A lamp's 3 mm cord enters its hand control at one end and leaves at the other, and is bent there each time the control is picked up. Each end wall is 1.6 mm thick and has a 5 mm round hole, split along the joint between two half shells that close over this piece. It must keep a 20 N tug off the solder joints inside and stop the cord from kinking at the wall. No more than 10 mm may stick out. Two go into every lamp, so 400,000 are needed a year.

Kinking calls for a soft transition from rigid wall to loose cord, so the piece is TPE moulded onto the cord. Outside, a tail ends 7 mm from the wall and thins from 5.6 to 4.8 mm, so it bends with the cord rather than holding it stiff.

The split hole lets a groove do the fastening. A 5 mm neck, 1.7 mm long, sits on the 1.6 mm wall between two 7 mm flanges, and the half shells shut round it. The inner flange is 1.2 mm thick and sees 20/(π × 5 × 1.2) = 1.1 MPa in shear under the tug. The sleeve grips nearly 10 mm of cord, about 93 mm², so the bond carries 0.2 MPa. That bond is still to be pull-tested.

The model, in OpenSCAD:

```openscad
// Strain relief.

$fn = 96;

CORD_D = 3;
NECK_D = 5;
FLANGE_D = 7;
CASE_WALL = 1.6;
RELIEF_L = 7;

wall = CASE_WALL + 0.1;
tail = [[NECK_D / 2 + 0.3, 1.4], [CORD_D / 2 + 0.9, RELIEF_L], [CORD_D / 2, RELIEF_L]];

bore = CORD_D / 2;
neck = NECK_D / 2;
flange = FLANGE_D / 2;

rotate_extrude()
    polygon([
        [bore, -wall - 1.2],
        [flange, -wall - 1.2],
        [flange, -wall],
        [neck, -wall],
        [neck, 0],
        [flange, 0],
        [flange, 0.9],
        each tail,
    ]);
```
